Two of these, one on each side, hold the pilot's camera in the nose of a racing quadcopter and take the blows when it flies into a gate; one part should fit both sides. Measured from the camera's pivot, the lower frame plate lies 19 mm below and the upper one 13.5 mm above, with M3 screws entering from them 3.5 mm and 8.5 mm ahead of the pivot, all in one plane. The camera's flank is 4.5 mm from that plane, with a 4 mm silicone pad between that must be squeezed by a fifth; its M2 screws sit at the pivot and 4.8 mm behind it, it must tilt from level to 45° up and stop there, and its lens, 14 mm across, reaches 16 mm forward. The yearly need is 6,000.

The frame screws ask for thickness and the silicone pad asks for room, so the part has two thicknesses. The front hoop and both ends are 5 mm, which leaves 1 mm beside each M3 thread. Behind the hoop it thins to a 2.6 mm web, whose face is 3.2 mm from the camera and squeezes the 4 mm pad by 0.8 mm. Both faces are relieved alike, so the same piece fits left and right.

I mill it from 7075-T6, since the thin bars of the hoop take the crash. The windows' corners are 1.1 mm or more, for a small cutter. The threads run 6 mm deep and open into windows.

The pivot is a plain 2.2 mm hole. The second screw runs in a curved slot of the same width, and the slot's ends stop the tilt at 0° and 45°, so no separate stop is needed.

The hoop bows forward to guard the lens, which reaches 16 mm ahead of the pivot when level and, with its lower rim, √(16² + 7²) = 17.5 mm at 24° of tilt. A flatter hoop, 15.2 mm ahead of the pivot, would let a gate strike the lens some 2 mm before it met the hoop. So the hoop's front is 19.2 mm ahead, 1.7 mm beyond the lens, and a gate's panel or crossbar meets the hoop first. An upright pole slim enough to reach in between the two hoops can still strike the lens.

The part in FreeCAD (millimetres):

```python
"""Cage side. Lies flat: its x is the frame's y, from nose to tail, and its y the frame's z, upward.
The camera's pivot is at (-69.5, 26), not at the origin."""

import math
import FreeCAD as App
import Part
from FreeCAD import Vector

SKID_H = 7
ARM_T = 5
DECK_T = 2.5
STANDOFF_L = 25
Z_ARM_TOP = SKID_H + ARM_T
Z_DECK = Z_ARM_TOP + DECK_T
Z_TOP = Z_DECK + STANDOFF_L
M3 = 3
M2 = 2
M2_CLEAR = 2.2
CAGE_TOP_Y = -78
CAGE_FOOT_Y = -73
CAGE_T, PIVOT_Y, PIVOT_Z, LOCK_R = 5, -69.5, 26, 4.8
CAGE_WEB_T, CAGE_THREAD_L = 2.6, 6
TILT_MAX = 45
# The hoop bows out to 19.2 ahead of the pivot, and so stays ahead of the lens at every tilt
CAGE_OUTLINE = [(-77.5, SKID_H, 0.5), (-69, SKID_H, 0.5), (-68.5, 12, 4), (-62.3, 20, 4), (-62.3, 35.4, 2),
                (-72, Z_TOP, 0.5), (-82.5, Z_TOP, 1.5), (-89, 29, 8), (-87.5, 17, 8)]
CAGE_WINDOWS = [[(-83.2, 33.5, 1.1), (-73.8, 33.5, 1.1), (-73.5, 30.8, 1.1), (-85.2, 30, 1.1)],
                [(-86.2, 28.4, 1.1), (-73.5, 29.3, 1.1), (-73, 24, 1.1), (-82.9, 16.5, 1.1), (-85.5, 20, 6)],
                [(-81.3, 15.5, 1.1), (-71.8, 22.5, 1.1), (-67.5, 18.5, 1.1), (-71, 13, 1.1), (-79, 13, 1.1)],
                [(-71.3, 37, 1.1), (-64.2, 34, 1.1), (-64.6, 31, 1.1), (-68.8, 29, 1.1), (-71.3, 30.5, 1.1)]]
CAGE_RELIEF = [(-79.7, 12.6, 2.1), (-56, 12.6, 2.1), (-56, 44, 2.1), (-74, 44, 2.1), (-74, 33.9, 1), (-83.4, 33.9, 2.1),
               (-86.7, 28.5, 6), (-85.6, 18.5, 6)]


def outline(corners):
    """A face from corners (x, y, radius), each rounded by a true arc."""
    ends = []
    for before, (x, y, radius), after in zip(corners[-1:] + corners[:-1], corners, corners[1:] + corners[:1]):
        corner = Vector(x, y, 0)
        a, b = ((Vector(p[0], p[1], 0) - corner).normalize() for p in (before, after))
        half = math.acos(max(-1, min(1, a.dot(b)))) / 2
        reach = radius / math.tan(half)
        crown = corner + (a + b).normalize() * (radius / math.sin(half) - radius)
        ends.append((corner + a * reach, crown, corner + b * reach))
    edges = []
    for (start, crown, end), following in zip(ends, ends[1:] + ends[:1]):
        edges.append(Part.Arc(start, crown, end).toShape())
        edges.append(Part.LineSegment(end, following[0]).toShape())
    return Part.Face(Part.Wire(edges))


def lock_place(tilt, radius=LOCK_R):
    """(y, z) of the camera's lock screw at that tilt."""
    return Vector(PIVOT_Y + radius * math.cos(math.radians(tilt)), PIVOT_Z - radius * math.sin(math.radians(tilt)), 0)


def lock_slot():
    """The ends of this slot stop the tilt."""
    play = math.degrees((M2_CLEAR - M2) / 2 / LOCK_R)
    low, high = play, TILT_MAX - play
    r = M2_CLEAR / 2
    inner, outer = LOCK_R - r, LOCK_R + r

    def along(tilt):
        return Vector(-math.sin(math.radians(tilt)), -math.cos(math.radians(tilt)), 0)

    arcs = [
        Part.Arc(lock_place(low, outer), lock_place(TILT_MAX / 2, outer), lock_place(high, outer)),
        Part.Arc(lock_place(high, outer), lock_place(high) + along(high) * r, lock_place(high, inner)),
        Part.Arc(lock_place(high, inner), lock_place(TILT_MAX / 2, inner), lock_place(low, inner)),
        Part.Arc(lock_place(low, inner), lock_place(low) - along(low) * r, lock_place(low, outer)),
    ]
    return Part.Face(Part.Wire([arc.toShape() for arc in arcs]))


side = outline(CAGE_OUTLINE).extrude(Vector(0, 0, CAGE_T))
for window in CAGE_WINDOWS:
    side = side.cut(outline(window).extrude(Vector(0, 0, CAGE_T)))
for z in (0, (CAGE_T + CAGE_WEB_T) / 2):  # behind the hoop it thins to a web
    relief = outline(CAGE_RELIEF).translated(Vector(0, 0, z))
    side = side.cut(relief.extrude(Vector(0, 0, (CAGE_T - CAGE_WEB_T) / 2)))
side = side.cut(Part.makeCylinder(M2_CLEAR / 2, CAGE_T, Vector(PIVOT_Y, PIVOT_Z, 0)))
side = side.cut(lock_slot().extrude(Vector(0, 0, CAGE_T)))
for y, z, direction in ((CAGE_TOP_Y, Z_TOP, Vector(0, -1, 0)), (CAGE_FOOT_Y, SKID_H, Vector(0, 1, 0))):
    side = side.cut(Part.makeCylinder(M3 / 2, CAGE_THREAD_L + 1, Vector(y, z, CAGE_T / 2), direction))

result = side.removeSplitter()
Part.show(result)
```
